- Joins the upright of a 1.6 m robot to the deck of its wheeled base.
- Upright: square steel tube, 50 x 50 x 2 mm, standing on this part; its axis is the datum.
- Deck: 4 mm aluminium sheet with four 9 mm holes on a 100 mm square about that axis, open to bolts from below.
- Load: 75 N m of bending in any direction, as people push the robot, besides the weight of the upper body, about 19 kg.
- Electronics leave a free square of 150 mm on the deck.
- One per robot, 60 a year; indoors.

Bending governs, not weight. Square to the tube, 75 N m pulls two bolts with 75 / (2 × 0.1) = 375 N each. Along the diagonal, one bolt takes 75 / 0.141 = 530 N. M8 bears this easily, so the plate's stiffness decides.

I laser-cut it from 6 mm S235, 130 mm square, and weld the tube on. The bolts lie 25 mm outside the tube's wall: 750 N × 25 mm over a 130 x 6 mm section gives 24 MPa. The wide plate also spreads the load over the thin deck.

It has four 9 mm holes, 8 mm corner radii and a 36 mm hole in the middle, which stays inside the tube's outline. Powder coating follows the welding, so the seam is covered too.

The model, in FreeCAD:

```python
"""Column foot."""

import FreeCAD as App
import Part
from FreeCAD import Vector

COLUMN = 50
FLANGE_T = 6
FOOT = 130
FOOT_HOLES = 100
CLEAR = {3: 3.4, 3.5: 4, 4: 4.5, 5: 5.5, 6: 6.6, 8: 9}


def grid(across, along, z=0):
    return [Vector(i * across / 2, j * along / 2, z) for i in (1, -1) for j in (1, -1)]


def bore(shape, places, d, depth):
    return shape.cut([Part.makeCylinder(d / 2, depth, p - Vector(0, 0, depth)) for p in places])


size = (FOOT, FOOT)
holes = (FOOT_HOLES, FOOT_HOLES)
d = CLEAR[8]

flange = Part.makeBox(*size, FLANGE_T, Vector(-FOOT / 2, -FOOT / 2, 0))
corners = [e for e in flange.Edges if abs(e.CenterOfMass.z - FLANGE_T / 2) < 0.001]
flange = flange.makeFillet(8, corners)
flange = flange.cut(Part.makeCylinder(COLUMN / 2 - 7, FLANGE_T))
flange = bore(flange, grid(*holes, FLANGE_T), d, FLANGE_T)

result = flange
Part.show(result)
```
